- Takes 350 W from a processor package, 56.5 x 77.5 mm, into coolant at 1.5 l/min.
- Datum: the contact face, centred on the package; x is the short way.
- A plastic housing closes the top: a room of 46 x 55 mm, with a rubber seal round it whose groove reaches 52.6 x 61.6 mm. Eight M2.5 countersunk screws from below, at x ±30 with y 0 and ±24, and at x 0 with y ±34.
- A rubber plate presses down 8.0 mm above the datum. Coolant comes in along both long edges of the room and leaves through a slot along y in the middle.
- A metal frame pushes down with 1,320 N at x ±33 to ±36, y within ±22, and round the four M3 countersunk screws at ±31, ±12 that hold it.
- Nothing may stand proud of the contact face.
- 10,000 a year.

Copper, because all the heat crosses the base: 350 x 0.0045 / (390 x 0.00175 m²) gives about 2.3 K under the fins.

The plate is 72 x 80 mm, enough to cover the package and carry the frame. It is 4.5 mm thick, which puts the tips of 3.5 mm fins at the 8.0 mm where the rubber plate bears.

The fins run along x, from the inlets to the slot. There are 110, 0.2 mm thick with 0.2 mm gaps and 40 long: 110 x 2 x 40 x 3.5 mm = 0.031 m². Sawing such narrow gaps is slow and wastes copper, so the fins are skived from a raised pad. The pad ends inside the room, and the land for the seal stays flat.

All twelve screw holes lie outside the seal. Their countersinks put the heads 0.4 mm below the contact face; where they lie under the package, contact is lost. That face is machined last, after anything that could bow it.

The model, in FreeCAD:

```python
"""Cold plate."""

import FreeCAD as App
import Part
from FreeCAD import Vector

PLATE_W, PLATE_L, PLATE_T, PLATE_R = 72, 80, 4.5, 3  # covers the LGA4677 package, 56.5 x 77.5
SKIVE_W, SKIVE_H, SKIVE_T, SKIVE_PITCH, SKIVES = 40, 3.5, 0.2, 0.4, 110
PLATE_SCREWS = [(i * 30, y) for i in (-1, 1) for y in (-24, 0, 24)] + [(0, -34), (0, 34)]
FRAME_SCREWS = [(i * 31, j * 12) for i in (-1, 1) for j in (-1, 1)]
PLATE_HOLE, FRAME_HOLE, HEAD_SUNK = 2.8, 3.4, 0.4  # no head may touch the processor
PLATE_SINK, FRAME_SINK = 5 + 2 * HEAD_SUNK, 6.7 + 2 * HEAD_SUNK

plate = Part.makeBox(PLATE_W, PLATE_L, PLATE_T, Vector(-PLATE_W / 2, -PLATE_L / 2, 0))
plate = plate.makeFillet(PLATE_R, [e for e in plate.Edges if e.BoundBox.ZLength > PLATE_T / 2])
for spots, hole, sink in ((PLATE_SCREWS, PLATE_HOLE, PLATE_SINK), (FRAME_SCREWS, FRAME_HOLE, FRAME_SINK)):
    for x, y in spots:
        plate = plate.cut(Part.makeCylinder(hole / 2, PLATE_T + 2, Vector(x, y, -1)))
        plate = plate.cut(Part.makeCone(sink / 2, 0, sink / 2, Vector(x, y, 0)))

skives = [
    Part.makeBox(
        SKIVE_W,
        SKIVE_T,
        SKIVE_H,
        Vector(-SKIVE_W / 2, (i - (SKIVES - 1) / 2) * SKIVE_PITCH - SKIVE_T / 2, PLATE_T),
    )
    for i in range(SKIVES)
]

result = plate.multiFuse(skives).removeSplitter()
Part.show(result)
```
